A small slatted panel swings forward at the front of a folding dish rack to hold cups. This is the bar at each side of it. Its pivot is the datum.

The pivot is a smooth 5 mm barrel, 16.8 mm long with its head. It first passes through an 8 mm leg and a 0.8 mm gap; a screw head 9.5 mm across then closes on this bar's inner face. Two rails, each 20 mm wide, lie on the bar's outer edge, 10 mm from the pivot line, centred 21.5 and 127 mm above the pivot.

Open, the bar rises forward at 40° and the counter is 31.8 mm below the pivot. The part below the pivot must then bear against a fixed rail, which touches the opposite edge, also 10 mm from the pivot line, 18 mm below the pivot. Nothing may touch the counter in that position.

The panel carries 20 N, at worst all at its top edge. Conditions are wet. Two per rack, 100,000 a year.

The barrel leaves 8 mm for the thickness, and the rail seats and stop face set the width at 20 mm. I plane the bar from laminated bamboo, ease its long edges by 1 mm and saw it to 172 mm: 137 mm above the pivot, level with the top rail's upper edge, and 35 mm below.

That tail has to pass the stop contact at 18 mm, and the rest gives the hole 32 mm of wood to the end. Open at 40°, its lowest corner is 35 × sin 40° + 10 × cos 40° = 30.2 mm below the pivot, so it clears the counter by 1.7 mm. Midway through the swing the corner reaches 36.4 mm, which is 4.6 mm too low, and the rack has to be lifted. I accept that.

With 20 N at the top edge, 105 mm out, each arm sees about 1.05 N m. Even if all of it reached the hole, that would be 2 MPa, very little for bamboo.

The single 5.2 mm hole is plain and on the centre line, so the same arm turned over fits the other side.

CAD program (CadQuery, mm):

```python
"""Cup arm."""

import cadquery as cq

BAR_T, BAR_W = 8, 20            # legs and cup arms
EASE = 1
ARM_TOP, ARM_TAIL = 137, 35
POST_D = 5
PIVOT_HOLE = POST_D + 0.2
OUTER_FACE = cq.Plane(origin=(BAR_T / 2, 0, 0), xDir=(0, 1, 0), normal=(1, 0, 0))
below = ARM_TAIL
above = ARM_TOP
hole_at = 0

bar = (
    cq.Workplane("XZ", origin=(0, -below, 0))
    .rect(BAR_T, BAR_W)
    .extrude(-(below + above))
    .edges("|Y")
    .fillet(EASE)
)
bar = bar.cut(
    cq.Workplane(OUTER_FACE)
    .center(hole_at, 0)
    .circle(PIVOT_HOLE / 2)
    .extrude(-BAR_T)
)

result = bar
```
